This part holds a robot's hip motor by its rear face, inside the pelvis. Datum: the centre of that rear face, with the motor's axis; "outward" and "inward" are square to the axis.

- Motor: rear cap Ø80, six M4 threads on Ø60. Plugs stand on the cap's rim, toward both walls, from 6.8 mm ahead of the rear face.
- Two aluminium walls, parallel to the axis, 50 mm to each side. One M4 screw comes through each, 15.9 mm inward and 1.9 mm ahead of the datum.
- A nylon seat lies 6.5 mm behind the datum, with M5 inserts 40 mm to each side and 45 mm outward, and a pocket of Ø9 × 4.8 mm for the head of each motor screw.
- On that seat, a mirrored twin begins 38.6 mm inward of the axis.
- Leads up to Ø5.5 run along both walls, from 4 mm inward to 13 mm outward.
- Torque: 120 N m about the axis, with a tilting moment as large.
- The motor sheds heat through its rear.
- 20 a year.

The torque must reach the walls, not the nylon. So the mount is a 13 mm block of 6061, milled to fill the 100 mm between them. It cannot turn: 120 N m over its 84 mm side is about 1.4 kN at the corners.

A pocket of Ø80.04, 6.5 mm deep, centres the motor's cap and ends 0.3 mm short of the plugs. The 6.5 mm floor behind it takes the six motor screws, and a Ø40 opening leaves the middle of the motor's rear free.

The inner edge stops 31 mm from the axis, although this cuts the pocket open. A square-edged block with a full ring would run into the twin.

Two M5 holes go to the nylon seat. Blind M4 threads in the side faces, 8.5 mm deep, tie the mount to the walls. If the mount is tilted toward a wall and those two screws take all the moment, each sees 120 / 0.1 = 1.2 kN in shear. If it is tilted inward or outward, about the line through both, they have no lever of their own: they work against the M5 screws, 61 mm away, and each of the four sees up to 120 / 0.061 / 2 = 1 kN. That share does reach the nylon, so test an M5 insert's hold for this pull. Notches of 20 × 8.5 mm let the leads pass.

CAD program (CadQuery, mm):

```python
"""Hip mount. Carries a pitch actuator by its rear face, and cannot turn between the two pelvis plates.

The origin lies on the motor's axis in the mount's front face, 6.5 mm ahead of the motor's rear face.
x runs from wall to wall, y outward, z toward the nylon seat.
"""

import math
import cadquery as cq

HIP_X = 115
CANT = 45  # the hip pitch axes lean so far below level
THREAD_PITCH = {2.5: 0.45, 3: 0.5, 4: 0.7, 5: 0.8, 6: 1.0, 8: 1.25}
CLEAR = {2.5: 2.9, 3: 3.4, 4: 4.5, 5: 5.5, 6: 6.6, 8: 9.0}
SLIP = 0.04  # play of a pilot in its seat
LEAD_IN = 0.4

PITCH_LENGTH = 67.5
PITCH_CASE_BOLTS = (4, 30)  # thread, circle radius
PITCH_CAP_D = 80
PELVIS_Y = 50
MIDDLE_SCREW_Z, MOUNT_SCREW_X = 70.5, 22
PITCH_FACE = 50  # from the hip centre to the pitch output, along its axis
MOUNT_FROM = 111  # the hip mount, up the pitch axis
MOUNT_T = 13
MOUNT_SPAN = (-31, 53)
MOUNT_OPENING = 40
MOUNT_SCREWS = [(s * 40, 45) for s in (1, -1)]
CABLE_NOTCH = (20, 8.5)
CABLE_NOTCH_ACROSS = 4


def ring_of(radius, first=0, count=6):
    return [(radius * math.cos(a), radius * math.sin(a)) for a in (math.radians(first + 360 * k / count) for k in range(count))]


def pitch_plane(along):
    """Square to a pitch axis: z points up the axis into the pelvis, y outward across it."""
    c, s = math.cos(math.radians(CANT)), math.sin(math.radians(CANT))
    return cq.Plane(origin=(HIP_X - along * c, 0, along * s), xDir=(0, -1, 0), normal=(-c, 0, s))


MOUNT_POCKET = PITCH_FACE + PITCH_LENGTH - MOUNT_FROM
MOUNT_EDGE_SCREW = pitch_plane(MOUNT_FROM).toLocalCoords(cq.Vector(MOUNT_SCREW_X, 0, MIDDLE_SCREW_Z))


def cable_notches():
    width, depth = CABLE_NOTCH
    return (
        cq.Workplane("XY")
        .pushPoints([(s * PELVIS_Y, CABLE_NOTCH_ACROSS) for s in (1, -1)])
        .rect(2 * depth, width)
        .extrude(MOUNT_T)
        .edges("|Z")
        .fillet(4.5)
    )


def actuator_seat():
    """The pocket for the motor's rear cap, with a chamfered mouth."""
    r = (PITCH_CAP_D + SLIP) / 2
    return (
        cq.Workplane("XZ")
        .polyline([(0, 0), (r + LEAD_IN, 0), (r, LEAD_IN), (r, MOUNT_POCKET), (0, MOUNT_POCKET)])
        .close()
        .revolve(360, (0, 0), (0, 1))
    )


def plate_screws(d=4, depth=8.5):
    """Blind tapped holes in the two side faces."""
    core = d - THREAD_PITCH[d]
    drilled = depth + 2 * THREAD_PITCH[d]
    hole = (
        cq.Workplane("XY", origin=(PELVIS_Y, MOUNT_EDGE_SCREW.y, MOUNT_EDGE_SCREW.z))
        .polyline([
            (0, 0),
            (0, d / 2),
            (-depth, d / 2),
            (-depth, core / 2),
            (-drilled, core / 2),
            (-drilled - 0.3 * core, 0),
        ])
        .close()
        .revolve(360, (0, 0), (1, 0))
    )
    return hole, hole.mirror("YZ")


right_screw, left_screw = plate_screws()

result = (
    cq.Workplane("XY")
    .center(0, sum(MOUNT_SPAN) / 2)
    .rect(2 * PELVIS_Y, MOUNT_SPAN[1] - MOUNT_SPAN[0])
    .extrude(MOUNT_T)
    .edges("|Z")
    .fillet(2)
    .cut(cable_notches())
    .faces(">Z")
    .workplane(origin=(0, 0, 0))
    .pushPoints([(0, 0)])
    .hole(MOUNT_OPENING)
    .pushPoints(ring_of(PITCH_CASE_BOLTS[1]))
    .hole(CLEAR[PITCH_CASE_BOLTS[0]])
    .pushPoints(MOUNT_SCREWS)
    .hole(CLEAR[5])
    .cut(actuator_seat())
    .cut(right_screw)
    .cut(left_screw)
)
```
